Under a robot's deck hangs a 260 g lidar whose round head looks out above the deck through a hole. Design the part that carries it.

Use the lidar's axis and the deck's underside as datum, y rearward. The deck has M4 threads at (±53, ±22). The lidar's base is 70 × 70 mm and must sit level, 46 mm below the deck. It takes M3 screws from below at (±28, ±28) and has two 3 mm locating pins at (0, ±28) that stand 1.9 mm out of its base. Its lead leaves to the rear. Pillars 14 mm across stand at (±72, 23). The robot crosses 10 mm sills all day, and the scan plane must not tilt. Lidar and bracket are fitted and removed together from below, with hand tools. 3,000 a year.

The lidar must hang level at a fixed depth and come out with its mount. A cradle bent from one strip of 1.9 mm aluminium does both: a floor, two upright sides and two ears under the deck.

The sides stand left and right, about 5 mm clear of the housing. Front and rear stay open, so the lead leaves freely. The strip is 70 mm deep, the full length of the lidar's base, which makes the sides stiff against nodding over sills. The total drop is 48 mm, and the floor's thickness brings the lidar's base to 46 mm.

The ears end 60.7 mm from the axis, about 4 mm short of the pillars. Their 4.5 mm holes are reached from below. In the floor, two 3.2 mm holes take the locating pins and four of 3.4 mm the screws. At this volume laser cutting and four bends need no special tool.

The part in FreeCAD (millimetres):

```python
"""Lidar bracket. Its floor's underside lies on z = 0, and the deck's underside is at z = 48."""

import FreeCAD as App
import Part
from FreeCAD import Vector
import math


def pair(x, y):
    return [(x, y), (-x, y)]


def four(x, y, about=(0, 0)):
    return [(about[0] + u, about[1] + v) for u, v in pair(x, -y) + pair(x, y)]


SHEET = 1.9
CLEAR = {3: 3.4, 4: 4.5, 5: 5.5, 6: 6.6, 8: 9}  # ISO 273, medium
LIDAR = (70, 70, 44)
LIDAR_HOLES = four(28, 28)
LIDAR_DROP, LIDAR_EARS = 48, four(53, 22)


def holes(points, d, z):
    """Cutters for round holes through the sheet whose underside is at z."""
    return [Part.makeCylinder(d / 2, SHEET, Vector(x, y, z)) for x, y in points]


def line(start, end):
    return Part.LineSegment(start, end).toShape()


def bend(centre, r, x, z):
    """A quarter circle about centre, on the side of it that the signs x and z give."""
    k = r * math.sqrt(0.5)
    return Part.Arc(
        centre + Vector(x * r, 0, 0),
        centre + Vector(x * k, 0, z * k),
        centre + Vector(0, 0, z * r),
    ).toShape()


half, long, rise = LIDAR[0] / 2 + 3, LIDAR[1], LIDAR_DROP - 4 * SHEET
tip = half + 3 * SHEET + 17
y = -long / 2

# Section of the +x half: floor, side and ear
low = Vector(half, y, 2 * SHEET)
high = Vector(half + 3 * SHEET, y, 2 * SHEET + rise)
section = Part.Wire([
    line(Vector(0, y, 0), Vector(half, y, 0)),
    bend(low, 2 * SHEET, 1, -1),
    line(low + Vector(2 * SHEET, 0, 0), high - Vector(SHEET, 0, 0)),
    bend(high, SHEET, -1, 1),
    line(high + Vector(0, 0, SHEET), Vector(tip, y, LIDAR_DROP - SHEET)),
    line(Vector(tip, y, LIDAR_DROP - SHEET), Vector(tip, y, LIDAR_DROP)),
    line(Vector(tip, y, LIDAR_DROP), high + Vector(0, 0, 2 * SHEET)),
    bend(high, 2 * SHEET, -1, 1),
    line(high - Vector(2 * SHEET, 0, 0), low + Vector(SHEET, 0, 0)),
    bend(low, SHEET, 1, -1),
    line(Vector(half, y, SHEET), Vector(0, y, SHEET)),
    line(Vector(0, y, SHEET), Vector(0, y, 0)),
])
side = Part.Face(section).extrude(Vector(0, long, 0))
bracket = side.fuse(side.mirror(Vector(0, 0, 0), Vector(1, 0, 0))).removeSplitter()

# Outer corners of the ears
corners = [
    e for e in bracket.Edges
    if abs(abs(e.CenterOfMass.x) - tip) < 1e-3 and abs(abs(e.CenterOfMass.y) - long / 2) < 1e-3
]
bracket = bracket.makeFillet(3, corners)

cutters = holes(LIDAR_HOLES, CLEAR[3], 0)
cutters += holes([(0, 28), (0, -28)], 3.2, 0)  # the lidar's two locating pins
cutters += holes(LIDAR_EARS, CLEAR[4], LIDAR_DROP - SHEET)

result = bracket.cut(cutters)
Part.show(result)
```
